Four power leads leave the fixed base of a vacuum ion source side by side. A tug on the cable must not reach their lugs, and this part prevents that.

- The leads lie in grooves in the base. From the part's centre, the axes are at −9, −3 and +3 mm (4.6 mm leads) and at +9 mm (3.5 mm lead).
- Up to the seat plane, the grooves are 4.2 mm deep for the thick leads and 3.1 mm for the thin one.
- Squeeze each lead by 0.4 mm and no more, however hard the screws are tightened. The insulation is mica and glass, which crushes and frays.
- Room: a round-ended pocket, 40 mm across the leads and 10 mm along them. A flat cover closes it 3 mm from the seat plane.
- The base has two 4-40 threads, 15 mm either side of centre.
- No polymers, brass or zinc. Yearly need: 150.

Mica and glass can't take a clamp whose force depends on the fitter's hand. A flat bar that lands on the seat solves this: the grooves are 4.2 and 3.1 mm deep for leads of 4.6 and 3.5 mm, so each is squeezed by 0.4 mm. Further torque goes into metal.

The bar is laser-cut from 3 mm stainless steel 304 sheet, which fills the depth under the cover. At 39.5 × 9.5 mm with round ends, it drops into its pocket with 0.25 mm to spare all round. Tumbling takes off the sharp edges that would cut the glass.

Two 3.2 mm holes, 30 mm apart, clear the 4-40 screws and are just wider than the sheet is thick, which suits the laser. The nearest lead ends 11.3 mm from centre and the hole starts at 13.4 mm, so the screws pass 2.1 mm clear of it. The holes are countersunk to 5.7 mm at 82°, the angle of 4-40 flat heads, so a 5.4 mm head lies 0.17 mm below the face. In a 90° countersink of 5.4 mm, the head would catch low in the cone, stand about 0.16 mm proud and lift the cover.

CAD program (build123d, mm):

```python
"""Cable retainer. The strain relief. Screwed home on its seat, it squeezes each lead into its groove by a set amount, and can't crush the mica.
z = 0 is the countersunk face, towards the cover; the face at z = 3 lands on the seat."""

from math import cos, radians, sin, tan
from build123d import *

NO4_CLEAR = 3.2  # clears a 4-40 screw
COUNTERSINK_D = 5.7  # sinks a 5.4 mm head just below the face
FLAT_HEAD_ANGLE = 82
RETAINER_SPAN = 30
RETAINER_W = 9.5
RETAINER_T = 3
UP = (Align.CENTER, Align.CENTER, Align.MIN)


def spots(r, *angles):
    return [(r * cos(radians(a)), r * sin(radians(a))) for a in angles]


RETAINER_HOLES = spots(RETAINER_SPAN / 2, 90, 270)


def disc(d, z0, z1, at=((0, 0),), mode=Mode.ADD):
    with Locations(*[(x, y, z0) for x, y in at]):
        Cylinder(d / 2, z1 - z0, align=UP, mode=mode)


def holes(d, z0, z1, at=((0, 0),)):
    disc(d, z0, z1, at, Mode.SUBTRACT)


def countersink(d, angle, face, way, at=((0, 0),)):
    """way: 1 if it goes up from the face, -1 if down."""
    with Locations(*[Pos(x, y, face) * Rot(180 * (way < 0), 0, 0) for x, y in at]):
        Cone(d / 2, 0, d / 2 / tan(radians(angle / 2)), align=UP, mode=Mode.SUBTRACT)


with BuildPart() as retainer:
    with BuildSketch():
        SlotCenterToCenter(RETAINER_SPAN, RETAINER_W, rotation=90)
    extrude(amount=RETAINER_T)
    holes(NO4_CLEAR, 0, RETAINER_T, RETAINER_HOLES)
    countersink(COUNTERSINK_D, FLAT_HEAD_ANGLE, 0, 1, RETAINER_HOLES)

result = retainer.part
```
